- One of two uprights that hold an insulating terminal board inside a sheet-steel box on an alternator.
- It stands between the box's floor and a fixed strip across its top, 376 apart, and props that strip, which carries about 150 N of cables.
- The board's back lies flat against it. M6 bolts pass through the board at 233 and 277 above the floor, on the upright's centre line.
- Nuts go on from behind and need room for a socket.
- The nearest live nut's edge is 34 from the centre line. Keep at least 8 from it.
- Engine vibration.
- 400 a year.

An upright that carries a board and props a strip wants to be stiff both ways, yet open at the back for the nuts. A channel does this: 3 mm DC01, cut by laser and folded, 46 wide and 30 deep, open away from the board.

It is 376 high and fills the space from floor to strip. Welded at both ends, it ties the two together, and it is powder coated with the box.

The width is a compromise. Inside there are 40 mm, enough for a socket on an M6 flange nut. Outside, the edge lies 23 from the centre line and so stays 11 from the live nut.

Two 6.6 holes, 44 apart, keep the board from turning when a cable nut is tightened.

CAD program (CadQuery, mm):

```python
"""Board bracket. A channel from the box's floor to the strip across its top.

z counts from the underside of the floor, which is 2 thick, so the bracket starts at z = 2.
"""

import cadquery as cq

CLEAR = {4: 4.5, 5: 5.5, 6: 6.6, 8: 9, 10: 11, 12: 13.5, 16: 17.5}
BOX_Z = 350
BOX_H = 380
BOX_T = 2
STUD_Z = 590
BOARD_BRACKET_T = 3
BOARD_BOLT_Y = (-5, 39)
BOARD_BRACKET = (46, 30)

width, depth = BOARD_BRACKET
height = BOX_H - 2 * BOX_T

inside = (
    cq.Workplane("XY", origin=(0, BOARD_BRACKET_T, BOX_T))
    .box(width - 2 * BOARD_BRACKET_T, depth, height, centered=(True, False, False))
    .edges("|Z and <Y")
    .fillet(BOARD_BRACKET_T)
)

bolt_holes = (
    cq.Workplane("XZ")
    .pushPoints([(0, STUD_Z - BOX_Z + y) for y in BOARD_BOLT_Y])
    .circle(CLEAR[6] / 2)
    .extrude(-BOARD_BRACKET_T)
)

bracket = (
    cq.Workplane("XY", origin=(0, 0, BOX_T))
    .box(width, depth, height, centered=(True, False, False))
    .edges("|Z and <Y")
    .fillet(2 * BOARD_BRACKET_T)
    .cut(inside)
    .cut(bolt_holes)
)

result = bracket
```
